We need one ring that locks lens cells into the barrel of a microscope objective, used once at each end, so 3,000 a year. The barrel has an internal M21 x 0.5 thread at both places.

Measure from the face of the cell that the ring presses. At the rear, that face is a 20 mm flange with a 13 mm opening, 7 mm inside the barrel's end, and a second ring, 3.5 mm long, must fit in behind. At the front, the face is 20.39 mm across, and a 17.6 mm body stands up through the ring. The barrel's thread ends 2.5 mm above the face, with 3.5 mm of free height in all.

The rear ring holds 3.2 N from a spring; otherwise the load is only its own tightening. It must be tightened from its open side, which at the rear lies inside the bore, and must not reflect light.

One design for both ends has to pass the tighter conditions of each. The 17.6 mm body sets the bore at 18 mm, 0.2 mm clear all round. That leaves a wall of about 1.2 mm under the roots of the 21 mm thread, 1.5 mm to its crests, and a pressing face that still overlaps the 20 mm flange.

I make it 3 mm long. It fits the 3.5 mm of height, and at the front it still engages about four turns of the 0.5 mm pitch, ample for a few newtons. Both ends have a 0.4 mm chamfer so that the fine thread starts without crossing.

There is no room for a hexagon or a rim, so two spanner slots are milled across the open face, 1.5 mm wide and 0.8 mm deep. It is turned from C360 brass, which cuts a clean fine thread, and then blackened.

The model, in build123d:

```python
"""Clamp ring."""

from build123d import *

START = 0.4
SPANNER_W, SPANNER_DEEP = 1.5, 0.8
RING_THREAD = 21
RING_L, RING_BORE = 3, 18
KNURL_D = 34


def threaded(d, length):
    """An outside that is threaded from end to end."""
    return [(d - 2 * START, 0), (d, START), (d, length - START), (d - 2 * START, length)]


def section(outside, inside, grooves=(), recesses=()):
    """Half section of a turned piece. Outlines are (diameter, z), grooves and recesses (diameter, from, to)."""
    with BuildSketch(Plane.XZ) as half:
        Polygon(*[(d / 2, z) for d, z in outside + inside[::-1]], align=None)
        for cuts, side in ((grooves, Align.MIN), (recesses, Align.MAX)):
            for d, low, high in cuts:
                with Locations((d / 2, low)):
                    Rectangle(KNURL_D / 2, high - low, align=(side, Align.MIN), mode=Mode.SUBTRACT)
    return half.sketch


RING_OUT, RING_IN = threaded(RING_THREAD, RING_L), [(RING_BORE, 0), (RING_BORE, RING_L)]
outside = RING_OUT
inside = RING_IN
grooves = ()

with BuildPart() as ring:
    revolve(section(outside, inside, grooves), Axis.Z)
    with BuildSketch(Plane.XY.offset(outside[-1][1])):
        Rectangle(KNURL_D, SPANNER_W)
    extrude(amount=-SPANNER_DEEP, mode=Mode.SUBTRACT)

result = ring.part
```
